This part blocks a lamp's beam between exposures. It swings 90° about a shaft in about 0.15 s. Take the shaft as origin, with x toward the opening and y in the direction in which the part swings to open. The opening is 44 mm across, centred at x 60. The part bolts flat to a 20 mm hub with M3 threads at y ±6.5; the shaft ends below the hub's face.

A spring post with an M3 stud fits at x 10.6, y -10.6, and pulls with 9 N shut and 17 N open. An inductive switch, 16 mm across and with a range of 3 mm, faces the part at x 0, y -26, 1 mm away. It must lose the part before any light passes. Lens screws stand up to 2 mm below the part's plane, and a shelf lies at y 108. It takes the focused ultraviolet beam of a 500 W lamp, and gets hot. We need 30 a year.

Heat rules out plastic and paint, and fast swinging asks for little mass, so this is a flat laser-cut blade of 1 mm stainless steel. It needs no bends and no tool.

The blade is 56 mm square over the opening, which overlaps it by 6 mm all round. Light therefore starts to pass at 5.7° of swing (60 sin 5.7° = 6). A flag reaches to y -33 over the switch, with its trailing edge at x -2. That edge passes the switch's middle at 4.4°, only 1.3° earlier, and the flag still covers nearly half the switch's face when light starts to pass. At 1 mm, a third of its range, the switch may hold on too long, so this has to be tested before the blades are ordered. If the signal goes late, the blade must grow on its trailing side, where each millimetre holds the light back by about 1°.

The outer corners have a 20 mm radius. They cut the swept radius from 92 to 88.5 mm, which clears the shelf by about 19.5 mm. The arm is 22 mm wide around the hub's screws, and the flag's root slopes outward to leave metal round the spring post's hole. All three holes are 3.4 mm.

The part in OpenSCAD (millimetres):

```openscad
// Shutter blade. Its flag's trailing edge passes the switch's middle before the blade uncovers the aperture.

$fn = 96;
eps = 0.01;

CLEARANCE = 3.4;  // M3
SHUTTER_X = -60;
APERTURE_D = 44;
BLADE_SCREWS = [[0, -6.5], [0, 6.5]];
SHUTTER_CRANK = [15, -45];  // radius, angle
SHUTTER_SWITCH_R = 26;
thickness = 1;

reach = -SHUTTER_X;
half = APERTURE_D / 2 + 6;
tip = -SHUTTER_SWITCH_R - 7;

function polar(r, angle) = r * [cos(angle), sin(angle)];

function unit(v) = v / norm(v);

// Points of the arc that rounds corner p between its neighbours a and b.
function arc(a, p, b, r) =
    let (
        u = unit(a - p),
        v = unit(b - p),
        angle = acos(u * v),
        centre = p + unit(u + v) * r / sin(angle / 2),
        start = p + u * r / tan(angle / 2) - centre,
        from = atan2(start[1], start[0]),
        sweep = sign(cross(v, u)) * (180 - angle),
        steps = ceil($fn * abs(sweep) / 360)
    )
    [for (i = [0:steps]) centre + polar(r, from + sweep * i / steps)];

// An outline; a corner's third number is its radius.
module outline(corners) {
    n = len(corners);
    xy = [for (c = corners) [c[0], c[1]]];
    polygon([
        for (i = [0:n - 1])
            each arc(xy[(i + n - 1) % n], xy[i], xy[(i + 1) % n], corners[i][2])
    ]);
}

flag = [[-2, -11, 2], [-2, tip, 2], [10, tip, 4], [10, -21, 4], [20, -11, 4]];

difference() {
    linear_extrude(thickness)
        outline([
            [-11, -11, 6],
            each flag,
            [reach - half, -11, 4],
            [reach - half, -half, 10],
            [reach + half, -half, 20],
            [reach + half, half, 20],
            [reach - half, half, 10],
            [reach - half, 11, 4],
            [-11, 11, 6]
        ]);

    // Clearance holes for screws
    for (spot = [each BLADE_SCREWS, polar(SHUTTER_CRANK[0], SHUTTER_CRANK[1])])
        translate([spot[0], spot[1], -eps])
            cylinder(d = CLEARANCE, h = thickness + 2 * eps);
}
```
